- One of two blades of a 305 mm helicopter rotor that flies upright and inverted.
- Datum: the blade bolt, 1.6 mm, 22.5 mm from the rotor's centre. The pitch axis runs outward through it.
- Fork: slot 3.0 mm wide, its floor 4.7 mm inboard of the bolt, its end 3.8 mm outboard. The blade must fold 90° either way.
- Speed: 3,900 rpm governed, 5,020 rpm at worst.
- The head is built for a pull of 100 N per blade at the worst speed.
- Lift: 1.25 N per blade at 12° of pitch. Low twisting loads on the pitch linkage are wanted.
- Customers break blades and buy spares, so it must be cheap. 40,000 a year before spares.

Equal flight both ways up calls for a symmetric section. I mould it in glass-filled nylon, parted in the chord plane and filled from the root, so that the fibres lie along the pull.

The tip is 130 mm from the bolt. The chord tapers from 16 to 13.8 mm and the thickness from 2.4 to 1.9 mm. That makes about 4.3 g centred 82 mm from the rotor's centre, which pulls 97 N at 5,020 rpm, just inside the head's limit. Between root and tip the pitch axis lies within 1 mm of the quarter chord, where lift acts, so the linkage feels little of it. The trailing edge keeps a 0.6 mm land so that the mould fills.

The root is 2.96 mm thick, 0.04 mm under the slot, with chamfers that lead it in. Its 4 mm radius clears the slot's floor when the blade folds. Beside the bolt hole about 19 mm² remain, so 100 N gives 5 MPa.

The model, in FreeCAD:

```python
"""Main blade. Origin at the bolt, span along x, leading edge toward -y."""

from math import sqrt
import FreeCAD as App
import Part
from FreeCAD import Vector

ROTOR_D = 305
BOLT_R = 22.5
BOLT_HOLE = 1.65
LEAD_IN = 0.3
ROOT_T = 2.96
ROOT_R = 4
BLADE_LAND = 0.6  # a trailing edge that fills
BLADE_L = ROTOR_D / 2 - BOLT_R
BLADE_ROWS = ((3, -3.9, 3.9, 2.9), (15, -4.4, 11.6, 2.4), (BLADE_L - 7, -4.2, 9.6, 1.9), (BLADE_L - 3.6, -2.8, 9.5, 1.7), (BLADE_L, 6, 9.4, 1.1))  # from the bolt: leading edge, trailing edge, thickness


def aerofoil(x, lead, trail, thick, land=0.4):
    """A symmetric four-digit section along y, with a land at its trailing edge."""
    height = lambda t: 5 * (thick - 0.3 * land) * (0.2969 * sqrt(t) - 0.126 * t - 0.3516 * t**2 + 0.2843 * t**3 - 0.1036 * t**4) + land / 2 * t
    steps = (0.02, 0.08, 0.2, 0.38, 0.58, 0.8, 1)
    upper = [Vector(x, lead + (trail - lead) * t, height(t)) for t in steps]
    points = [*upper[::-1], Vector(x, lead, 0), *[Vector(x, p.y, -p.z) for p in upper]]
    curve = Part.BSplineCurve()
    curve.interpolate(Points=points, Parameters=[*[-sqrt(t) for t in steps[::-1]], 0.0, *[sqrt(t) for t in steps]])
    return Part.Wire([curve.toShape(), Part.makeLine(points[-1], points[0])])


blade = Part.makeLoft([aerofoil(x, lead, trail, thick, BLADE_LAND) for x, lead, trail, thick in BLADE_ROWS], True, True)

root = Part.makeCylinder(ROOT_R, ROOT_T, Vector(0, 0, -ROOT_T / 2))
root = root.makeChamfer(LEAD_IN, [e for e in root.Edges if isinstance(e.Curve, Part.Circle)])  # its chamfers lead into the fork
blade = blade.fuse(root).removeSplitter()

corners = [(0, -ROOT_R), (4.5, -ROOT_R + 0.6), (4.5, ROOT_R), (0, ROOT_R), (0, -ROOT_R)]
neck = Part.Face(Part.makePolygon([Vector(x, y, -ROOT_T / 2) for x, y in corners])).extrude(Vector(0, 0, ROOT_T))
blade = blade.fuse(neck).removeSplitter()

blade = blade.cut(Part.makeCylinder(BOLT_HOLE / 2, 2 * ROOT_T, Vector(0, 0, -ROOT_T))).removeSplitter()

result = blade
Part.show(result)
```
